When a prosthetic knee straightens, a spring-driven steel latch drops into this part and must draw the knee home over the last 2°, then hold it. The latch's nose is 8 mm across at its tip, widens by 5° a side and reaches 9 mm below the top of the aluminium floor in which this part sits; it arrives on an arc round an axle 12 mm above that floor and 12 mm behind the latch, may stand a few tenths of a millimetre to one side, and pushes forward with up to 4.9 kN. The floor is 12.5 mm thick, two 6 mm screw holes lie 10 mm ahead of the latch's axis and 6 mm to either side, grease and sweat are present, and 1,200 are needed a year.

A hard nose pushing with 4.9 kN would soon wear aluminium, so the seat is a separate ring of 420 stainless, turned, hardened through and ground.

Its bore repeats the nose's 5° taper over 6.5 mm. That angle is below the friction angle of greased steel, so load can't drive the latch out. The bore is 8.8 mm at its lower end, 0.4 mm wider on the radius than the nose, which leaves room for side play. So that the locked knee doesn't rock, the ring's hole is bored 0.38 mm behind the latch's axis: the shut nose then lies 0.02 mm from the front wall. On the axis, the gap of 0.4 mm would let the knee bend by about 1°. Set back, the ring leaves the shut nose only 0.12 mm to either side; if the nose arrives further out, the round wall slides it back towards the middle as it drops, which the side play allows. Above the taper, a funnel of 42° a side and 2.5 mm depth follows the nose's path round the axle and lifts or lowers it smoothly.

The ring is 9 mm long and 15.025 mm across, for a light press into a 15 mm hole. It spreads the force over the aluminium at about 40 MPa and clears both screw holes. A chamfer at the lower end leads it in.

CAD program (CadQuery, mm):

```python
"""Catch."""

from math import radians, tan
import cadquery as cq

PRESS = 0.025
END_CHAMFER = 0.6
LATCH_TIP_D = 8
TAPER = 5  # of nose and catch: it catches early and draws the knee home, and no load can lift it
FUNNEL, FUNNEL_DEPTH = 42, 2.5  # nearly the nose's own path round the axle
ENGAGEMENT = 6.5  # below the funnel; the nose swings up and out, so it is free after 5.5 of lift
CATCH_D = 15
CATCH_L = FUNNEL_DEPTH + ENGAGEMENT
CATCH_ROOM = 0.4  # on the radius, for the thigh's side play


def catch_bore():
    """The catch's inside as (radius, z), from its lower end over the lip to the funnel's mouth; z = 0 is its top."""
    low = LATCH_TIP_D / 2 + CATCH_ROOM
    lip = low + ENGAGEMENT * tan(radians(TAPER))
    return [(low, -CATCH_L), (lip, -FUNNEL_DEPTH), (lip + FUNNEL_DEPTH * tan(radians(FUNNEL)), 0)]


seat = (CATCH_D + PRESS) / 2
catch = (
    cq.Workplane("XZ")
    .polyline([(seat - END_CHAMFER, -CATCH_L), (seat, END_CHAMFER - CATCH_L), (seat, 0), *reversed(catch_bore())])
    .close()
    .revolve(360, (0, 0), (0, 1))
)

result = catch
```
